A robot's roll gear is split to remove backlash, and this is its floating half. Take the split plane as zero, heights upward.

Below it lies the fixed half: 92 teeth, module 1.25, 20°. Its hub, 69.96 mm across, rises to height 5. There a retaining collar begins, 76 mm across and 3 mm high. The mating pinion has 17 teeth at 68.125 mm centres and covers heights up to 8; another wheel turns above that.

Six coil springs lie tangentially in the split plane at radius 46.5 mm, at 30° and every 60° after. Each is 7 mm across, 20 mm long free and 17 mm fitted, and pushes with 65 N. The fixed half's pockets for them are 20 mm long and shifted 1.5 mm anticlockwise from the springs' middles, seen from above. They must turn the two halves apart with 18 N m. The fixed half has a 5 mm hole at radius 46.5 mm, 0°, to pin the halves while the gear is fitted. It runs in grease. Yearly need: 2,000.

The ring must match the fixed half's teeth yet turn slightly on its hub. It has the same 92 teeth, hobbed in 16MnCr5 and case-hardened. They are 0.08 mm thin, which leaves the springs some travel before the flanks touch.

It is 7 mm thick, below the wheel above. The 18 N m is 313 N at the pitch circle, or roughly 80 MPa at the tooth roots.

A 70 mm bore runs on the hub. Above it a 77 mm recess takes the collar, whose underside leaves 0.2 mm of end float.

Six pockets, 3.7 mm deep, take half of each spring. They are 20 mm long, the free length, and shifted 1.5 mm clockwise along the spring, against the fixed half's, so that each spring bears on one end only. About 2.5 mm of rim remains between pocket and tooth root. A 5 mm through hole takes the assembly pin.

CAD program (CadQuery, mm):

```python
"""J4 take up ring. The split plane, the brief's zero, lies at z = 9 here; z points upward."""

import math
import cadquery as cq

LEAD = 0.5


def polar(r, angle):
    return r * math.cos(math.radians(angle)), r * math.sin(math.radians(angle))


SPRUNG = 0.08
MODULE, WHEEL = 1.25, 92
WHEEL_D = MODULE * (WHEEL + 2)
SPRING_D, SPRING_FREE, SPRING_FITTED, SPRING_COUNT, SPRING_R = 7, 20, 17, 6, 46.5
TAKE_UP = math.degrees(2 * SPRUNG / (MODULE * WHEEL / 2))
THIRD_X = (2, 16)
SPLIT_X, TAKE_UP_SEAT, COLLAR_D, COLLAR_X, END_FLOAT = sum(THIRD_X) / 2, 70, 76, (14, 17), 0.2  # a collar of the shaft keeps the take-up ring on


def turned():
    """The turned ring, bored for its seat and the collar; square edges are chamfered."""
    outer, seat, recess = WHEEL_D / 2, TAKE_UP_SEAT / 2, (COLLAR_D + 1) / 2
    bottom, step, top = SPLIT_X, COLLAR_X[0] - END_FLOAT, THIRD_X[1]
    return (
        cq.Workplane("XZ")
        .polyline([
            (seat + LEAD, bottom), (outer - LEAD, bottom),
            (outer, bottom + LEAD), (outer, top - LEAD),
            (outer - LEAD, top), (recess + LEAD, top),
            (recess, top - LEAD), (recess, step),
            (seat + LEAD, step), (seat, step - LEAD),
            (seat, bottom + LEAD),
        ])
        .close()
        .revolve(360, (0, 0), (0, 1))
    )


def teeth(module, count, thinning, z0, z1):
    """Involute teeth of 20 degrees, as a solid wheel; one stands on +x."""
    pitch, pressure = module * count / 2, math.radians(20)
    base, root, tip = pitch * math.cos(pressure), pitch - 1.25 * module, pitch + 1.1 * module
    middle = (root + tip) / 2

    def half(r):
        roll = math.acos(base / r)
        return math.degrees((math.pi * module / 2 - thinning) / (2 * pitch) + math.tan(pressure) - pressure - math.tan(roll) + roll)

    outline = cq.Workplane("XY", origin=(0, 0, z0)).moveTo(*polar(root, -half(root)))
    for k in range(count):
        angle = 360 * k / count
        if k:
            outline = outline.lineTo(*polar(root, angle - half(root)))
        outline = (
            outline
            .threePointArc(polar(middle, angle - half(middle)), polar(tip, angle - half(tip)))
            .lineTo(*polar(tip, angle + half(tip)))
            .threePointArc(polar(middle, angle + half(middle)), polar(root, angle + half(root)))
        )
    return outline.close().extrude(z1 - z0)


def spring_pocket(way, r=2.6):
    """Half of a gear spring's room, of its free length. Gear and ring have theirs shifted opposite ways, so that each bears on one end."""
    return (
        cq.Workplane("XY", origin=(SPRING_R, way * (SPRING_FREE - SPRING_FITTED) / 2, SPLIT_X))
        .rect(SPRING_D + 2 * r, SPRING_FREE)
        .extrude(SPRING_D / 2 + 0.2)
        .edges("|Z")
        .fillet(r)
    )


gear = turned()

pocket = spring_pocket(-1)
for k in range(SPRING_COUNT):
    gear = gear.cut(pocket.rotate((0, 0, 0), (0, 0, 1), -TAKE_UP + 360 * (k + 0.5) / SPRING_COUNT))

gear = gear.cut(cq.Workplane("XY", origin=(SPRING_R, 0, SPLIT_X)).circle(5 / 2).extrude(8))
gear = gear.intersect(teeth(MODULE, WHEEL, SPRUNG, SPLIT_X, THIRD_X[1]))

result = gear
```
